Please design the rotating base of a bicycle bell, with the arm that carries its sprung thumb striker. Take the dome's axis as datum, with z = 0 at your underside; the handlebar's top is at z = -1.8, and the arm must pass over it.

You turn on a nylon post, 9.1 mm at its foot and tapering 0.6 degrees. It rises from a 34.6 mm disc whose top is at z = 11.2. The disc has 60 dimples at radius 15.5 mm, 0.45 mm deep, with 50 degree flanks and R0.6 roots. The setting must hold by itself and shift under 3 to 12 N at radius 29.

The dome's underside, at z = 23, keeps you down; touch it only inside 11 mm diameter. Its rim is at z = 6.6, 41 mm inside and 43 outside, and must hang free.

A close-wound spring, 6 mm outside, 4 mm bore, 1 mm wire, stands at radius 29 from z = 2. Hold its lowest three turns. The striker's foot must land on you at z = 6.2.

Knock: 60 N down on the arm's end. Outdoors, ungreased, 200,000 yearly.

Acetal runs dry on nylon and makes good small springs, so sleeve, arm and click are one moulding. The sleeve's bore is 9.4 mm, and its top is bevelled to stay within the permitted contact on the dome.

Slits free two prongs in the 1.5 mm plate, 8 mm wide and tapering from 1.1 to 0.8 mm. Their bumps stay pressed by 0.35 mm in a dimple. That holds the arm, and lifts the base through its 0.25 mm of end play, so it doesn't rattle.

The knock bends the wall between plate and arm. It is 1.45 mm thick at its foot, with an R0.8 root; I estimate about 58 MPa at 60 N, not far under acetal's yield of some 65 MPa, to be tested. The bead outside it stays 0.8 mm below the dome's rim.

The spring is pushed over a 4.2 mm peg in a 6.3 mm groove, which clears the coil. The boss round it ends at 6.2 mm as the striker's stop. Sleeve, walls, peg and groove have draft along the sleeve's axis and nothing is undercut, so a two-plate mould suffices.

CAD program (CadQuery, mm):

```python
"""Base."""

from math import atan2, cos, radians, sin, sqrt, tan
import cadquery as cq

DRAFT, FIT_DRAFT, ROOT_R = 1.5, 0.6, 0.4
DOME_T = 1
FLOOR_Z = 17.4
DISC_Z = 24
NIP = 0.05  # the post is so much taller than the room under the dome, which squeezes it when fastened
CLICK_R = 15.5
DIMPLE, FLANK, PIP_R, PIP_D = 0.45, 50, 0.6, 2
BASE_Z, RIM_Z = 12.8, 6.6  # the base above the bar's centre, the dome's rim above the base
BASE_D, BELLY, BELLY_R = 43.4, 2.1, 2.5
BEAD_D, BEAD_Z, BEAD_R = 44.6, 5, 0.8
ARM_L, ARM_W, ARM_H, ARM_BLEND_R, ARM_RAMP, ARM_EDGE_R = 29, 9.2, 4.1, 8, 2, 0.5
BOSS_D, BOSS_TOP_D, BOSS_H = 9.1, 7.6, 6.2  # the boss's bevel has no lip, which would be an undercut
BOSS_BORE = 6.5
PLATE_D, PLATE_T, RECESS_D, RECESS_MOUTH, HOLLOW_D, HOLLOW_H = 39, 1.5, 35.8, 36.4, 10, 2.3
WALL_FOOT_R = 0.8  # the wall under the dome takes the arm's bending at its foot
SLEEVE_D, SLEEVE_BORE, END_PLAY = 12, 9.4, 0.25  # the prongs lift the base by its end play
SLEEVE_BEVEL = 0.5  # the sleeve touches the dome only near its middle, where it doesn't ring
PRONG_ROOT, PRONG_TIP, PRONG_W, PRONG_R, PRONG_SLIT = 6.5, 16.6, 8, 1.5, 1
PRONG_T, PRONG_TIP_T, PRELOAD = 1.1, 0.8, 0.35  # the prongs taper, and stay bent by the preload in a click
SPRING_Z = 2
PEG_D = 4.2
GROOVE_D = 6.3
ARM_GRIP = 3
ARM_PARTING = ARM_H - ARM_EDGE_R
PLATE_Z = DISC_Z + END_PLAY - BASE_Z
SLEEVE_Z = RIM_Z + FLOOR_Z - DOME_T
POST_H = BASE_Z + SLEEVE_Z + NIP - DISC_Z


def slope(length, angle):
    return length * tan(radians(angle))


def ring(radius):
    """A filter for the round edges of a radius."""
    return lambda edge: edge.geomType() == "CIRCLE" and abs(edge.radius() - radius) < 1e-4


def on_arm_rim(edge):
    """Whether an edge runs round the arm's top, and not across it."""
    center = edge.Center()
    return center.z > ARM_PARTING and center.x > BASE_D / 2 and (abs(center.y) > 1 or center.x > ARM_L)


def pip(height):
    """A stud with a cone and a round tip at z = 0: the shape of the detent's bumps and dimples."""
    side = PIP_D / 2
    shoulder = PIP_R - PIP_R / cos(radians(FLANK)) + slope(side, FLANK)
    middle, end = [(PIP_R * sin(radians(a)), PIP_R - PIP_R * cos(radians(a))) for a in (FLANK / 2, FLANK)]
    return (
        cq.Workplane("XZ")
        .moveTo(0, 0)
        .threePointArc(middle, end)
        .lineTo(side, shoulder)
        .lineTo(side, height)
        .lineTo(0, height)
        .close()
        .revolve()
    )


def spring_seat(grip, mouth, mouth_d):
    """Room for one end of the spring, from its floor up: a drafted ring groove round a peg with a rounded end."""
    peg_r = PEG_D / 2 - slope(grip, FIT_DRAFT)
    root, tip = (peg_r, grip), (0, grip + peg_r)
    return (
        cq.Workplane("XZ")
        .moveTo(*tip)
        .lineTo(0, mouth + 1)
        .lineTo(mouth_d / 2, mouth + 1)
        .lineTo(mouth_d / 2, mouth)
        .lineTo(GROOVE_D / 2, 0)
        .lineTo(PEG_D / 2, 0)
        .lineTo(*root)
        .threePointArc((peg_r * cos(radians(45)), grip + peg_r * sin(radians(45))), tip)
        .close()
        .revolve()
    )


def above_arm(reach):
    """The room outside the bead and above the arm's top, which sweeps down from the bead."""
    start, end = (BEAD_D / 2 + 0.1, BEAD_Z), (BEAD_D / 2 + ARM_RAMP, ARM_H)
    return (
        cq.Workplane("XZ")
        .moveTo(*start)
        .lineTo(start[0], RIM_Z)
        .lineTo(reach, RIM_Z)
        .lineTo(reach, ARM_H)
        .lineTo(*end)
        .tangentArcPoint(start, relative=False)
        .close()
        .revolve()
    )


def base_recess():
    """The room in the base for the disc and the post."""
    mouth = (SLEEVE_BORE / 2, PLATE_Z)
    return (
        cq.Workplane("XZ")
        .polyline([(0, 0), (RECESS_MOUTH / 2, 0), (RECESS_D / 2, PLATE_Z), mouth,
                   (SLEEVE_BORE / 2 - slope(POST_H, FIT_DRAFT), SLEEVE_Z), (0, SLEEVE_Z)])
        .close()
        .revolve()
        .edges().filter(ring(mouth[0])).fillet(ROOT_R)
    )


# Edge and arm, with their rounded underside
inset = slope(ARM_PARTING, DRAFT)  # the outline has its full size at the parting line
edge_r, arm_r, blend_r = BASE_D / 2 - inset, ARM_W / 2 - inset, ARM_BLEND_R + inset
blend_y = arm_r + blend_r
blend_x = sqrt((edge_r + blend_r) ** 2 - blend_y**2)
blend_angle = atan2(blend_y, blend_x)
neck_x, neck_y = edge_r * cos(blend_angle), edge_r * sin(blend_angle)
middle_angle = radians(225) + blend_angle / 2
middle_x, middle_y = blend_x + blend_r * cos(middle_angle), blend_y + blend_r * sin(middle_angle)
base = (
    cq.Workplane("XY")
    .moveTo(blend_x, -arm_r)
    .lineTo(ARM_L, -arm_r)
    .threePointArc((ARM_L + arm_r, 0), (ARM_L, arm_r))
    .lineTo(blend_x, arm_r)
    .threePointArc((middle_x, middle_y), (neck_x, neck_y))
    .threePointArc((-edge_r, 0), (neck_x, -neck_y))
    .threePointArc((middle_x, -middle_y), (blend_x, -arm_r))
    .close()
    .extrude(BEAD_Z, taper=-DRAFT)
    .faces("<Z").edges().chamfer(BELLY)
    .faces("<Z").edges().fillet(BELLY_R)
    .cut(above_arm(ARM_L + ARM_W))
)
base = base.edges().filter(on_arm_rim).fillet(ARM_EDGE_R)

# Bead, plate and sleeve
under, over = (BEAD_D / 2 - BEAD_R, BEAD_Z - BEAD_R), (BEAD_D / 2 - BEAD_R, BEAD_Z + BEAD_R)
root, foot = (SLEEVE_D / 2, PLATE_Z + PLATE_T), (PLATE_D / 2, BEAD_Z + BEAD_R)
sleeve = (
    cq.Workplane("XZ")
    .moveTo(*over)
    .threePointArc((BEAD_D / 2, BEAD_Z), under)
    .lineTo(0, under[1])
    .lineTo(0, SLEEVE_Z)
    .lineTo(SLEEVE_D / 2 - slope(POST_H, FIT_DRAFT), SLEEVE_Z)
    .lineTo(*root)
    .lineTo(PLATE_D / 2 - slope(root[1] - foot[1], DRAFT), root[1])
    .lineTo(*foot)
    .close()
    .revolve()
    .edges().filter(ring(foot[0])).fillet(WALL_FOOT_R)
    .edges().filter(ring(root[0])).fillet(ROOT_R)
    .faces(">Z").edges().chamfer(SLEEVE_BEVEL)
)
base = base.union(sleeve).cut(base_recess())

# Boss for the spring
boss = (
    cq.Workplane("XZ", origin=(ARM_L, 0, 0))
    .polyline([(0, ARM_PARTING), (BOSS_D / 2, ARM_PARTING), (BOSS_D / 2 - slope(BEAD_Z - ARM_PARTING, DRAFT), BEAD_Z),
               (BOSS_TOP_D / 2, BOSS_H), (0, BOSS_H)])
    .close()
    .revolve()
)
base = base.union(boss).cut(spring_seat(ARM_GRIP, BOSS_H - SPRING_Z, BOSS_BORE).translate((ARM_L, 0, SPRING_Z)))

# The arm is cored from below
base = base.cut(
    cq.Workplane("XY", origin=(RECESS_MOUTH / 2, 0, 0)).circle(HOLLOW_D / 2).extrude(HOLLOW_H, taper=DRAFT)
)

# Two prongs, each with a bump that clicks into the dimples
plate = cq.Workplane("XY", origin=(0, 0, PLATE_Z))
prongs = plate.rect(2 * PRONG_TIP, PRONG_W).extrude(PLATE_T).edges("|Z").fillet(PRONG_R)
slits = (
    plate.rect(2 * (PRONG_TIP + PRONG_SLIT), PRONG_W + 2 * PRONG_SLIT)
    .extrude(PLATE_T)
    .edges("|Z")
    .fillet(PRONG_R + PRONG_SLIT)
    .cut(prongs)
    .cut(plate.rect(2 * PRONG_ROOT, BASE_D).extrude(PLATE_T))
)
thinning = (
    cq.Workplane("XZ", origin=(0, 0, PLATE_Z))
    .polyline([(PRONG_ROOT, 0), (PRONG_TIP, 0), (PRONG_TIP, PLATE_T - PRONG_TIP_T), (PRONG_ROOT, PLATE_T - PRONG_T)])
    .close()
    .extrude(PRONG_W / 2, both=True)
)
base = base.cut(slits).cut(thinning).cut(thinning.mirror("YZ"))
reach = END_PLAY + DIMPLE + PRELOAD
for x in (CLICK_R, -CLICK_R):
    base = base.union(pip(reach + PLATE_T).translate((x, 0, PLATE_Z - reach)))

result = base
```
